This panel covers the rear of a robot's deck, round the scanner turret, and holds down the lid's two friction hinges. Datum: the turret's axis and the deck's top; y is rearwards.

The turret guard is 73 mm across, with a flange 83 across and 2.3 thick on the deck, which you must trap. A trim ring, 73.2 inside and 85 outside, is bonded on top, 6 above the deck. The hinge axis lies at y -29, 1.7 up. At x ±54 to ±62 each hinge has a roll 3.4 across, with a 0.5 mm leaf reaching 6.5 forward on the deck; its 2.4 mm shaft runs outward into the lid from x ±70.8. Each hinge gives 0.15 N m. Lid tails at x ±75 to ±109 pass under you, up to 2 above the deck.

The lid's top is 4 up; its edge lies at y -27.8, with a notch round the turret, 96.8 wide at its front, y -48.8, and 141.6 wide from y -33.3 on. The deck's rear edge has radius 158.5 about y -109. Screws of 2.9 mm come from below at (±68, -18) and (±58, 22), in cups 6.6 wide and 8.5 deep. 60,000 a year.

Hinge torque sets the inside: 0.15 N m on a 6.5 mm leaf is 23 N, which tries to lift the leaf off the deck. A block over each hinge, grooved for roll, shaft and leaf, clamps it there and backs the shaft up to the lid's knuckle.

The rest is a shallow ABS moulding with 1.8 mm sides and a 2.2 mm top. Its underside lies 2.3 above the deck, so it traps the guard's flange and clears the lid's tails by 0.3. The front wall is cut away where the tails pass.

The top stands 4.5 up, and a raised disc 87 mm across carries the trim ring at 6. Four bosses, 10.8 long, reach down into the deck's cups, so no screw shows from above.

CAD program (build123d, mm):

```python
"""Rear panel. The origin lies on the robot's axis, 109 ahead of the turret's axis and 75 below the deck's top."""

import math
from build123d import *

SIDES = (1, -1)  # left, right
DRAFT, SLIGHT = 1.0, 0.6  # usual draft, and that of tall walls and bores
PILOT = 2.3
BOSS = 6.2
DECK_Z = 75
DECK_REAR_R = 158.5
LID_PIVOT = (80, 76.7)
LID_TAIL_X = (75, 109)
PLINTH = ((48, 61), (70, 76.5))
HINGE_X = (54, 62)
HINGE_SHAFT = 2.4
HINGE_SHEET = 0.5
HINGE_LEAF = 6.5
PANEL_Y, PANEL_Z = 82.8, 79.5
PANEL_SCREWS, PANEL_CUP_Z = [(s * x, y) for s in SIDES for x, y in ((68, 91), (58, 131))], 66.5
TURRET_Y = 109
TURRET_R = 36.5
TRIM_R, TRIM_Z = 42.5, (81, 82.6)


def tan(angle):
    return math.tan(math.radians(angle))


def rect(x0, x1, y0, y1, r=0):
    with BuildSketch() as outline:
        with Locations(((x0 + x1) / 2, (y0 + y1) / 2)):
            RectangleRounded(abs(x1 - x0), abs(y1 - y0), r) if r else Rectangle(abs(x1 - x0), abs(y1 - y0))
    return outline.sketch


def poly(points, r=0):
    turn = sum(a[0] * b[1] - a[1] * b[0] for a, b in zip(points, [*points[1:], points[0]]))
    with BuildSketch() as outline:
        Polygon(*(points if turn > 0 else points[::-1]), align=None)
        if r:
            fillet(outline.vertices(), r)
    return outline.sketch


def segment(r, y, half=None):
    """What lies behind y of a circle about the robot's axis, cut off at x = +-half."""
    with BuildSketch() as outline:
        Circle(r)
        add(rect(-(half or r + 1), half or r + 1, y, r + 1), mode=Mode.INTERSECT)
    return outline.sketch


def prism(outline, z0, z1, draft=0):
    """The outline, which lies at z0, drawn to z1; it narrows on the way by the draft."""
    solid = Solid.extrude(outline.face().moved(Pos(0, 0, z0)), (0, 0, z1 - z0))
    if draft:
        walls = [f for f in solid.faces() if abs(f.normal_at().Z) < 0.5]
        solid = solid.draft(walls, Plane((0, 0, z0), z_dir=(0, 0, z1 - z0)), draft)
    return solid


def peg(x, y, d, z0, z1, draft=0):
    """A round prism, d across at z0."""
    h, plane = abs(z1 - z0), Plane((x, y, z0), x_dir=(1, 0, 0), z_dir=(0, 0, z1 - z0))
    return Solid.make_cone(d / 2, d / 2 - h * tan(draft), h, plane) if draft else Solid.make_cylinder(d / 2, h, plane)


def rod(a, b, d, draft=0):
    way = Vector(b) - Vector(a)
    return peg(0, 0, d, 0, way.length, draft).moved(Plane(a, z_dir=way).location)


def block(x0, x1, y0, y1, z0, z1, draft=0):
    return prism(rect(x0, x1, y0, y1), z0, z1, draft)


def both(*solids):
    return [*solids, *(s.mirror(Plane.YZ) for s in solids)]


def cut(*solids):
    add(list(solids), mode=Mode.SUBTRACT)


def bosses(places, root, top, depth=None, d=BOSS, pilot=PILOT):
    """Screw bosses from a wall at root to top, cored down to that wall."""
    floor = root if depth is None else top - math.copysign(depth, top - root)
    add([peg(x, y, d, top, root, -SLIGHT) for x, y in places])
    cut(*[peg(x, y, pilot + 0.1, top, floor, SLIGHT) for x, y in places])


def plinth_outline(more=0):
    (x0, y0), (x1, y1) = PLINTH
    half = [(x0 + more / 2, y0 - more), (x1 + more, y1 - more), (x1 + more, TURRET_Y)]
    with BuildSketch() as outline:
        add(poly(half + [(-x, y) for x, y in half[::-1]]))
        fillet(outline.vertices().group_by(Axis.Y)[0], 14 + more)
    return outline.sketch


def panel_outline(less=0):
    with BuildSketch() as outline:
        add(segment(DECK_REAR_R - less, PANEL_Y + less))
        add(plinth_outline(-less))
    return outline.sketch


y, z = LID_PIVOT
with BuildPart() as panel:
    add([prism(panel_outline(), DECK_Z, PANEL_Z, DRAFT), peg(0, TURRET_Y, 2 * TRIM_R + 2, PANEL_Z, TRIM_Z[0])])
    cut(prism(panel_outline(1.8), DECK_Z, PANEL_Z - 2.2), peg(0, TURRET_Y, 2 * TURRET_R + 0.6, DECK_Z, TRIM_Z[0], -SLIGHT))
    # it clamps each hinge's roll and leaf on the deck, and backs the shaft up to the lid's knuckle
    x0, x1, end = HINGE_X[0] - 0.1, HINGE_X[1] + 0.1, PLINTH[1][0]
    add(both(block(x0 - 1.5, x1 + 0.5, y - HINGE_LEAF - 1, y + 3.4, DECK_Z, PANEL_Z - 2.2), block(x1, end - 1, y - 3.2, y + 3.4, DECK_Z, PANEL_Z - 2.2)))
    for xa, xb, r in ((x0, x1, HINGE_SHAFT / 2 + HINGE_SHEET + 0.03), (x1, end + 0.5, HINGE_SHAFT / 2 + 0.1)):
        cut(*both(rod((xa, y, z), (xb, y, z), 2 * r), block(xa, xb, y - r, y + r, DECK_Z, z)))
    cut(*both(block(x0, x1, y - HINGE_LEAF - 0.1, y, DECK_Z, DECK_Z + HINGE_SHEET)))
    cut(*both(block(LID_TAIL_X[0] - 0.5, LID_TAIL_X[1] + 0.5, y, PANEL_Y + 3, DECK_Z, PANEL_Z - 2.2)))
    bosses(PANEL_SCREWS, PANEL_Z - 2.2, PANEL_CUP_Z)

result = panel.part
```
